- First of three spur gears in line in a robot's wrist; it takes the twist torque off a 20 mm shaft.
- Datum: the face of the shaft's ball bearing (20 x 42 x 12). The gear rests against its inner ring only.
- The fixed bearing holder, 69 mm across at its top, rises to 3 mm.
- Key 6 x 6 x 14, centred at 9 mm, 2.5 mm proud. A circlip holds the gear from 18 mm.
- Next gear: 24 teeth, module 2, 20 degrees, face 4 to 18 mm, centre 66 mm away. Mesh backlash 0.08 mm.
- Case wall at 48 mm radius.
- Up to 31 N m, reversing, and 3,010 rpm. Greased.
- 1,000 wanted yearly.

A 66 mm centre distance at module 2 makes 66 teeth for the pair, so this gear has 42 and is 88 mm across, 4 mm inside the case wall.

The bearing holder stands 3 mm above the bearing, and a flat disc would rub on it. A hub 29 mm across and 4 mm high therefore reaches down to the inner ring and lifts the toothed disc 1 mm clear. It is small enough to miss the outer ring. The keyway runs right through, and 1.4 mm of hub remains outside its corners.

The teeth are 14 mm wide like their mate's. At 31 N m they carry 740 N, about 68 MPa at the root. The bore of 19.97 mm is a press fit on the shaft. The gear is hobbed from 16MnCr5, case-hardened and ground for low backlash.

The part in CadQuery (millimetres):

```python
"""Drive gear. The bearing's face, from which the brief measures, lies at z = 68."""

import math
import cadquery as cq

LEAD_IN = 0.5
BACKLASH = 0.02  # of the module, off each gear's teeth: the flanks are ground after hardening, to ISO 1328 grade 5

module, teeth = 2, 42
z_hub, z0, z1 = 68, 72, 86
hub_r, blank_r, bore_r = 29 / 2, 88 / 2, 19.97 / 2
key_width, key_height, key_sunk = 6, 6, 3.5

pitch = module * teeth / 2
base, root, tip = pitch * math.cos(math.radians(20)), pitch - 1.25 * module, pitch + 1.1 * module


def polar(r, angle):
    return r * math.cos(math.radians(angle)), r * math.sin(math.radians(angle))


def involute(r):
    angle = math.acos(base / r)
    return math.tan(angle) - angle


def flank(r, k, side):
    half = (math.pi / 2 - BACKLASH) / teeth + involute(pitch) - involute(r)
    return polar(r, 360 * k / teeth + side * math.degrees(half))


# The turned blank, with a lead-in at each proud edge
blank = (
    cq.Workplane("XZ")
    .polyline([
        (hub_r - LEAD_IN, z_hub),
        (hub_r, z_hub + LEAD_IN),
        (hub_r, z0),
        (blank_r - LEAD_IN, z0),
        (blank_r, z0 + LEAD_IN),
        (blank_r, z1 - LEAD_IN),
        (blank_r - LEAD_IN, z1),
        (bore_r + LEAD_IN, z1),
        (bore_r, z1 - LEAD_IN),
        (bore_r, z_hub + LEAD_IN),
        (bore_r + LEAD_IN, z_hub),
    ])
    .close()
    .revolve(360, (0, 0, 0), (0, 1, 0))
)

keyway_reach = bore_r + key_height - key_sunk + 0.3
keyway = cq.Workplane("XY", origin=(0, 0, z_hub)).box(
    keyway_reach, key_width, z1 - z_hub, centered=(False, True, False)
)

# What the hob takes from a blank: all that lies outside 20 degree involute teeth
middle = (root + tip) / 2
tooth_ring = cq.Workplane("XY", origin=(0, 0, z0)).circle(tip + module).moveTo(*flank(root, 0, -1))
for k in range(teeth):
    if k > 0:
        tooth_ring = tooth_ring.lineTo(*flank(root, k, -1))
    tooth_ring = (
        tooth_ring
        .threePointArc(flank(middle, k, -1), flank(tip, k, -1))
        .lineTo(*flank(tip, k, 1))
        .threePointArc(flank(middle, k, 1), flank(root, k, 1))
    )
tooth_ring = tooth_ring.close().extrude(z1 - z0)

result = blank.cut(keyway).cut(tooth_ring)
```
